Design the bracket that hangs one shoulder gearbox of a delta robot below its mounting plate. The datum is the shoulder axis, with z measured from the arm's plane and y up. The plate's underside is at y = 65, with M10 bolts at x ±60, z 47.5 and x ±67.5, z 97, and 8 mm dowels at x ±40, z 47.5. The gearbox has a 90 mm pilot, a nose reaching z = 36.5, and a 118 × 7 flange seated at z = 55 with eight M5 on 109. Its 95 mm body runs on behind, and its 63 mm output comes forward to z = 25, where the arm turns. Peak torque is 143 N m. A 2 mm thick plastic cover must be held round the lower back edge, where its wall runs at a mean radius of 72.6 mm about the shoulder axis and reaches forward to z = 58.5, and a 6 mm gauge pin for setting the arm stands at x 47.4, y -20.1 on the front. The hall is damp; 450 are needed yearly.

Torque tries to roll the bracket off the plate. Over a mean bolt spread of 127.5 mm, 143 N m pulls about 560 N on each of two M10 bolts, which is light, so stiffness decides the shape.

A 30 mm thick wall, z 32 to 62, carries the gearbox. Two 45 degree gussets run back to z = 117 and take the rear bolts. They are 20 mm thick and stand 115 mm apart, which passes the 95 mm body with 10 mm a side. The flange sinks into a 120 mm recess and ends flush with the wall. In front, a 4 mm lip with a 72 mm eye leaves 4.5 mm round the output.

It is milled from 6061 plate, foot first, so that the pilot bore is measured from the face that meets the plate. An arc groove 3.175 wide and 4 deep holds the cover's edge without screws. The gauge hole is 10 mm deep. Black anodising protects the surface.

The model, in CadQuery:

```python
"""Gearbox bracket."""

from math import asin, atan2, cos, degrees, hypot, radians, sin, tan
import cadquery as cq

SHOULDER_DROP = 90
UPPER_ARM = 320
PITCH = {3: 0.5, 4: 0.7, 5: 0.8, 6: 1, 8: 1.25, 10: 1.5, 12: 1.75, 16: 2}
CORE = {3: 2.5, 4: 3.3, 5: 4.2, 6: 5, 8: 6.8, 10: 8.5, 12: 10.2, 16: 14}
LEAD = 0.5  # lead-in chamfer
PLATE_T = 25
LOBE_R = 77.5
CORNER_R = 20
BRACKET_FRONT, BRACKET_BACK, GUSSET_END = 32, 62, 117
BRACKET_TOP = SHOULDER_DROP - PLATE_T
GUSSET_T, GUSSET_NOSE = 20, 23
GUSSET_FOOT = BRACKET_TOP - GUSSET_NOSE - (GUSSET_END - BRACKET_BACK)
BRACKET_BOLTS = [(-60, 47.5), (60, 47.5), (-67.5, 97), (67.5, 97)]
BRACKET_DOWELS = [(-40, 47.5), (40, 47.5)]
BOLT_DEPTH, DOWEL_D, DOWEL_DEPTH = 21, 8, 12
BRACKET_EYE, BRACKET_LIP, FLANGE_RECESS = 72, 4, 120
GROOVE_W, GROOVE_DEPTH, GROOVE_END = 3.175, 4, 14  # takes the cover's edge
ZERO_PIN, ZERO_DEPTH, ZERO_R, ZERO_POSE = 6, 10, 51.5, 65  # a 6 x 32 gauge pin in this hole meets the hub's upper flank at 65 degrees down, where the encoder is set
GEAR_SEAT = 55
GEAR_PILOT = 90
GEAR_PCD = 109
GEAR_SCREW_DEPTH = 11
COVER_HALF = 77
COVER_WALL = 2
COVER_DRAFT = 3  # lets the cover off its forming tool
GROOVE_R = round(COVER_HALF - BRACKET_TOP * tan(radians(COVER_DRAFT)) - COVER_WALL / 2, 1)
TUBE_FROM = 86
HUB_D = 66
HUB_NECK = 51
BALL_DROP = 16
ARM_LEAD = degrees(asin(BALL_DROP / UPPER_ARM))  # the tube's axis lies so far above the line to the balls


def polar(r, angle):
    return r * cos(radians(angle)), r * sin(radians(angle))


def circle_of(pcd, count, first=0):
    return [polar(pcd / 2, first + 360 * k / count) for k in range(count)]


def bore(places, d, depth, lead=LEAD):
    """A hole down from each place, with its lead-in."""
    return places.cskHole(d, d + 2 * lead, 90, depth)


def core_depth(size, depth):
    return depth + 3 * PITCH[size]


def tapped(places, size, depth):
    """A blind thread, and the tap drill's hole under it."""
    return places.cboreHole(CORE[size], size, depth, core_depth(size, depth))


def hub_radius(x):
    """The arm hub's slim cone, and the flanks that run along it."""
    return HUB_NECK / 2 + HUB_SLOPE * (TUBE_FROM - x)


GEAR_SCREWS = circle_of(GEAR_PCD, 8)
HUB_SLOPE = (HUB_D - HUB_NECK) / 2 / TUBE_FROM
ZERO_OFFSET = hub_radius(0) / hypot(1, HUB_SLOPE) + ZERO_PIN / 2  # from the shoulder axis to the pin's centre, square to the flank
ZERO_AT = polar(ZERO_R, degrees(asin(ZERO_OFFSET / ZERO_R) - atan2(HUB_SLOPE, 1)) + ARM_LEAD - ZERO_POSE)

# Round below, straight up to the plate
bracket = (
    cq.Workplane("XY", origin=(0, 0, BRACKET_FRONT))
    .moveTo(-LOBE_R, 0)
    .lineTo(-LOBE_R, BRACKET_TOP)
    .lineTo(LOBE_R, BRACKET_TOP)
    .lineTo(LOBE_R, 0)
    .threePointArc((0, -LOBE_R), (-LOBE_R, 0))
    .close()
    .extrude(GUSSET_END - BRACKET_FRONT)
    .faces("<Z")
    .edges("not >Y")
    .fillet(CORNER_R)
)

# Gussets
slope = (
    cq.Workplane("YZ")
    .polyline([
        (-LOBE_R - 1, BRACKET_BACK),
        (GUSSET_FOOT, BRACKET_BACK),
        (BRACKET_TOP - GUSSET_NOSE, GUSSET_END),
        (-LOBE_R - 1, GUSSET_END),
    ])
    .close()
    .extrude(LOBE_R + 1, both=True)
)
between = cq.Workplane("XY", origin=(0, 0, BRACKET_BACK)).box(
    2 * (LOBE_R - GUSSET_T), 2 * LOBE_R, GUSSET_END, centered=(True, True, False)
)
bracket = bracket.cut(slope).cut(between)

# Gearbox seat
seat = cq.Workplane("XY", origin=(0, 0, GEAR_SEAT))
bracket = bracket.cut(seat.circle(FLANGE_RECESS / 2).extrude(GUSSET_END))
bracket = bore(bracket.copyWorkplane(seat), GEAR_PILOT, GEAR_SEAT - BRACKET_FRONT - BRACKET_LIP)
bracket = bracket.copyWorkplane(seat).hole(BRACKET_EYE, GEAR_SEAT)
bracket = tapped(bracket.copyWorkplane(seat).pushPoints(GEAR_SCREWS), 5, GEAR_SCREW_DEPTH)

# Cover groove
outer, inner = GROOVE_R + GROOVE_W / 2, GROOVE_R - GROOVE_W / 2
groove = (
    cq.Workplane("XY", origin=(0, 0, BRACKET_BACK))
    .moveTo(*polar(outer, 180 + GROOVE_END))
    .threePointArc((0, -outer), polar(outer, -GROOVE_END))
    .tangentArcPoint(polar(inner, -GROOVE_END), relative=False)
    .threePointArc((0, -inner), polar(inner, 180 + GROOVE_END))
    .tangentArcPoint(polar(outer, 180 + GROOVE_END), relative=False)
    .close()
    .extrude(-GROOVE_DEPTH)
)
bracket = bracket.cut(groove)

# Bolts and dowels from the plate
top = cq.Workplane("ZX", origin=(0, BRACKET_TOP, 0))
bracket = tapped(bracket.copyWorkplane(top).pushPoints([(z, x) for x, z in BRACKET_BOLTS]), 10, BOLT_DEPTH)
bracket = bore(bracket.copyWorkplane(top).pushPoints([(z, x) for x, z in BRACKET_DOWELS]), DOWEL_D, DOWEL_DEPTH)

# Gauge pin hole, from the front
front = cq.Workplane("YX", origin=(*ZERO_AT, BRACKET_FRONT))
bracket = bore(bracket.copyWorkplane(front), ZERO_PIN, ZERO_DEPTH, 0.3)

result = bracket
```
